The cover of a drone's body closes on the rim of its lower shell, and along each flank the joint must keep out spray and dust. The rim runs straight for 162 mm, then turns inward by 45° at both ends and continues for about 13 mm until it meets a rubber collar; both lengths are taken to the sharp corners, which are rounded to a 10 mm radius. Each collar is widest at the rim; above it, the collar's side slopes away from the joint by 0.85 mm per millimetre of height. The shell's wall is 2.5 mm thick there and the cover's 2 mm. Screws elsewhere hold the two 2 mm apart. The cover comes off for service, and the seal should stay on the shell. With two flanks per aircraft, 2,000 are needed each year.

Thin plastic walls with few screws can't press hard on a seal, so it has to be soft. I take closed-cell EPDM foam, which soaks up no spray, 3 mm thick: the 2 mm gap squeezes it by a third, which closes small waves in the rim without lifting the cover.

The strip is 3.5 mm wide, 1 mm more than the shell's wall, so it still covers the edge if it is laid slightly off. It is die-cut in its final shape, with both 45° ends and the rounded corners. Nobody then has to bend or trim a straight strip on the rim. The ends are cut square, and each runs 2 mm past the point where the rim meets the collar. An end that stops at that point touches the collar only near the rim: the collar's side slopes away above it, and under the cover, 2 mm up, a gap of up to 1.7 mm stays open to spray. With the extra 2 mm, the cover presses the foam onto the slope. The foam is pinched much thinner there, but over so few square millimetres that it doesn't lift the cover. Self-adhesive backing keeps it on the shell when the cover is lifted.

The model, in OpenSCAD:

```openscad
// Side seal.

$fn = 96;

RIM_PLAN = [[69, -150], [138, -81], [138, 81], [84, 135]];
RIM_R = 10;  // rounds the rim's corners at the side
RIM_W = 3.5;
FOAM_T = 3;
END_LAP = 2;  // each end runs this far over its collar, whose side slopes away above the rim
COLLAR_HALF = 27.5;  // half the collars' width at the rim

// The west half of the rim's plan, closed along x = 0, with every side moved in.
module rim(by = 0) {
    offset(r = RIM_R - by)
        offset(delta = -RIM_R)
            mirror([1, 0])
                polygon(concat([[0, -150]], RIM_PLAN, [[0, 135]]));
}

// The quarter between the two western collars, less the laps.
module between_collars() {
    translate([-(COLLAR_HALF - END_LAP) * sqrt(2), 0])
        rotate(135)
            square(200);
}

linear_extrude(FOAM_T)
    intersection() {
        difference() {
            rim();
            rim(RIM_W);
        }
        between_collars();
    }
```
